In a drone's camera gimbal, a fork rolls 25 degrees each way and carries a tilting camera between its sides; this is its upper half, meeting the lower one on the plane of both axes. From the point where the axes cross (x sideways, y aft), the camera fills x = ±12.4 mm and sweeps back to y = 8.8. At +x a tilt motor, 10 mm across and 5.7 long, has its base at x = 19.9 and faces inward; its outer shell, 9.8 across, spins, and its 4 mm hub reaches into the camera. At -x an 8 x 2.5 mm bearing lies from x = -14.2 to -16.7; it carries the camera's 5 mm trunnion, whose 5.8 mm shoulder meets it from the inside. The roll motor's 4 mm hub, with flats 3 mm apart, enters from behind between y = 14 and 10.5. Thin leads with plugs already fitted must leave both sides toward the rear. When rolled, nothing may rise over 16 mm above the axes, or touch the tails of the gimbal's four silicone mounts: 1.6 mm thick, they hang down to 12.5 mm above the axes at x = ±11, y = -2.2 and 9.8. Motor torque is at most 2.5 mN·m, and 50,000 are wanted yearly.

Splitting the fork through both axes settles most of the shape. Motor, bearing and hub each lie in half a bore, so they are laid in from above and the mould needs no slides. The loads are tiny, so PC-ABS with 1.2 mm walls is ample.

Two hollow housings stand outside the camera from x = 12.8, leaving it 0.4 mm a side. A bridge joins them from y = 9.2, just behind the camera's sweep. Ribs inside form the cradles: one centres the tilt motor's fixed base, while the housing's inside, 5.2 mm from the axis, leaves its spinning shell 0.3 mm clear. The base is round and its bore measures 10.04 mm, which doesn't grip it, so it must be glued into the lower half to withstand the motor's torque. In the bridge, a flat-sided seat takes the roll hub and carries its torque without slip.

The leads come out by two notches, 3.4 mm wide, in the seam at the back. Being open until the halves close, they let the leads in with their plugs on. Two bosses in the rear corners, joined to both walls, take the screws from below.

At full roll the fork brushes the rear mounts' tails if they keep their full length: under their outer edge, at x = 11.8, its flat top stands 12.56 mm above the axes, 0.06 mm too high. It clears the front ones by only 0.3 mm, which is too little on soft mounts. Over the motor the top can't come down, with only its 1.2 mm wall and 0.3 mm of air above the spinning shell. But the tails serve only to pull the mounts in, so the mounts' designer is asked to have 2 mm snipped off all four after that, before the fork goes on. They then end 14.5 mm above the axes, which leaves the fork at least 1.9 mm clear.

The model, in build123d:

```python
"""Upper fork."""

import math
from build123d import *

WALL, THIN, STOUT, DRAFT, SLIGHT, GAP = 1.1, 1.0, 1.2, 1.0, 0.8, 0.1
PILOT = 1.4
BOSS = 3.7
FORK_IN, FORK_OUT, FORK_R, FORK_EDGE, BRIDGE, FORK_BACK = 12.8, 21, 6.4, 1.6, 9.2, 14
FORK_SCREW, LEAD_X, LEAD_NOTCH, BELL_GAP = (18.1, 11.1), 8.6, (1.7, 1.1), 0.3
DRIVE_R = 5
DRIVE_L = 5.7
DRIVE_HUB = 4
DRIVE_FLATS = 3
TILT_BEARING = (8, 2.5)
BEARING_X = 14.2


def tan(degrees):
    return math.tan(math.radians(degrees))


def whole(half):
    """A symmetric list of corners from its half."""
    return half + [(-x, y, r) for x, y, r in reversed(half) if x]


def rect(x0, x1, y0, y1, r=0):
    return [(x0, y0, r), (x1, y0, r), (x1, y1, r), (x0, y1, r)]


def both(solid):
    """A feature and its twin on the other side."""
    return [solid, solid.mirror(Plane.YZ)]


def outline(corners, inset=0.0, z=0.0):
    """Lines and arcs through corners (x, y, radius), set in by inset."""
    spots = [Vector(x, y, z) for x, y, _ in corners]
    hand = math.copysign(1, sum(a.cross(b).Z for a, b in zip(spots, spots[1:] + spots[:1])))
    bends = []
    for before, here, after, (_, _, r) in zip(spots[-1:] + spots, spots, spots[1:] + spots[:1], corners):
        a, b = (here - before).normalized(), (after - here).normalized()
        turn = math.atan2(a.cross(b).Z, a.dot(b))
        if abs(turn) < 1e-9:
            continue
        left = Vector(-a.Y - b.Y, a.X + b.X).normalized()
        corner = here + left * (hand * inset / math.cos(turn / 2))
        r = r and max(r - inset * math.copysign(1, hand * turn), 0.2)
        reach = r * abs(math.tan(turn / 2))
        bends.append((corner - a * reach, corner + left * math.copysign(r / math.cos(turn / 2) - r, turn), corner + b * reach, r))
    edges = []
    for (start, middle, end, r), following in zip(bends, bends[1:] + bends[:1]):
        edges += [Edge.make_three_point_arc(start, middle, end)] if r else []
        edges.append(Edge.make_line(end, following[0]))
    return Wire(edges)


def prism(corners, z0, z1, inset=0.0, draft=DRAFT, on=Plane.XY):
    """An extrusion that narrows from z0 to z1 by its draft; a negative draft widens it."""
    if not draft:
        return on * Solid.extrude(Face(outline(corners, inset, z0)), (0, 0, z1 - z0))
    return on * Solid.make_loft([outline(corners, inset, z0), outline(corners, inset + abs(z1 - z0) * tan(draft), z1)], ruled=True)


def along_y(corners, y0, y1, inset=0.0, draft=0.0):
    """Corners are (x, z, radius)."""
    return prism(corners, -y0, -y1, inset, draft, Plane.XZ)


def along_x(corners, x0, x1, inset=0.0, draft=0.0):
    """Corners are (y, z, radius)."""
    return prism(corners, x0, x1, inset, draft, Plane.YZ)


def block(x0, x1, y0, y1, z0, z1):
    return Solid.make_box(abs(x1 - x0), abs(y1 - y0), abs(z1 - z0), Plane((min(x0, x1), min(y0, y1), min(z0, z1))))


def rod(start, end, d, draft=0.0):
    """A round bar of diameter d at its start, which narrows by its draft; a negative draft widens it."""
    way = Vector(end) - Vector(start)
    plane = Plane(start, z_dir=way)
    return Solid.make_cone(d / 2, d / 2 - way.length * tan(draft), way.length, plane) if draft else Solid.make_cylinder(d / 2, way.length, plane)


def peg(at, d, z0, z1, draft=0.0):
    return rod((at[0], at[1], z0), (at[0], at[1], z1), d, draft)


def pilot_hole(at, mouth, depth, d=PILOT):
    """The hole for a thread-forming screw, with its lead-in; depth is signed along z."""
    way = math.copysign(1, depth)
    return [peg(at, d, mouth, mouth + depth, SLIGHT), peg(at, d + 0.5, mouth, mouth + way * 0.3, 45)]


def flatted(start, end, across):
    """A gimbal motor's hub with its two flats, which face along the axis named by across."""
    half = [20, 20, 20]
    half["xyz".index(across)] = DRIVE_FLATS / 2
    middle = (Vector(start) + Vector(end)) / 2
    return rod(start, end, DRIVE_HUB) & Pos(middle) * block(-half[0], half[0], -half[1], half[1], -half[2], half[2])


FORK_PLAN = whole([(FORK_IN, BRIDGE, 0), (FORK_IN, -FORK_R - 3, 0), (FORK_OUT, -FORK_R - 3, 0), (FORK_OUT, FORK_BACK, 3)])


def fork_body(depth=0.0):
    """The fork's upper half: two round-nosed housings and their bridge."""
    side = along_x([(-FORK_R, -FORK_R - 1, 0), (20, -FORK_R - 1, 0), (20, FORK_R, 0), (-FORK_R, FORK_R, FORK_R)], -30, 30, depth)
    body = (prism(FORK_PLAN, -bool(depth), FORK_R + 1, depth, SLIGHT) & side).solid()
    rim = [edge for edge in body.edges() if abs(edge.center().X) > FORK_OUT - depth - 0.2 and edge.bounding_box().max.Z > FORK_R - depth - 0.01 and edge.bounding_box().size.Y > 5]
    return body.fillet(FORK_EDGE - depth, rim)


def lead_notches(spare=0.0):
    """In the seam behind the bridge, so that the leads are laid in with their plugs on."""
    wide, high = LEAD_NOTCH
    return both(along_y(rect(LEAD_X - wide, LEAD_X + wide, -high, high, 1), FORK_BACK - 2, FORK_BACK + 3, -spare))


def fork_half():
    """What both halves share: cradles for tilt motor, bearing and roll hub, room for the tilt motor's bell and leads."""
    outer, width = TILT_BEARING
    stator = FORK_OUT - WALL
    cradles = [prism(rect(stator - 1.9, stator + 0.5, -7, DRIVE_R + STOUT), 0, 7, 0, -SLIGHT), prism(rect(-BEARING_X - width - STOUT, -FORK_IN - 0.5, -7, outer / 2 + STOUT), 0, 7, 0, -SLIGHT),
               prism(rect(-3.2, 3.2, BRIDGE + 0.5, FORK_BACK - 0.5), 0, 7, 0, -SLIGHT) - prism(rect(-2, 2, BRIDGE + 1.9, FORK_BACK - STOUT), -1, 7, 0, SLIGHT)]
    half = (fork_body() - fork_body(STOUT)).fuse(*(cradle & fork_body(THIN / 2) for cradle in cradles))
    return half.cut(rod((stator, 0, 0), (stator - 3, 0, 0), 2 * DRIVE_R + 0.04), rod((FORK_IN - 1, 0, 0), (FORK_IN + 2, 0, 0), DRIVE_HUB + 0.8),
                    rod((-BEARING_X, 0, 0), (-BEARING_X - width, 0, 0), outer), rod((-FORK_IN + 1, 0, 0), (-BEARING_X - width - 2, 0, 0), outer - 1.2),
                    rod((stator - DRIVE_L - BELL_GAP, 0, 0), (stator - DRIVE_L + 1, 0, 0), 2 * DRIVE_R + BELL_GAP), block(stator - 3, stator - GAP, DRIVE_R - 1, DRIVE_R + 2, -1, LEAD_NOTCH[1]),
                    flatted((0, BRIDGE + STOUT, 0), (0, FORK_BACK + 1, 0), "x"), *lead_notches())


def fork_corner(d):
    """A screw's boss, joined to both walls of its corner."""
    x, y = FORK_SCREW
    return prism([(x - d / 2, y - d / 2, d / 2), (30, y - d / 2, 0), (30, 30, 0), (x - d / 2, 30, 0)], 0, FORK_R, 0, -SLIGHT) & fork_body(THIN / 2)


with BuildPart() as fork:
    add(fork_half())
    add(both(fork_corner(BOSS).cut(*pilot_hole(FORK_SCREW, 0, FORK_R - STOUT))))

result = fork.part
```
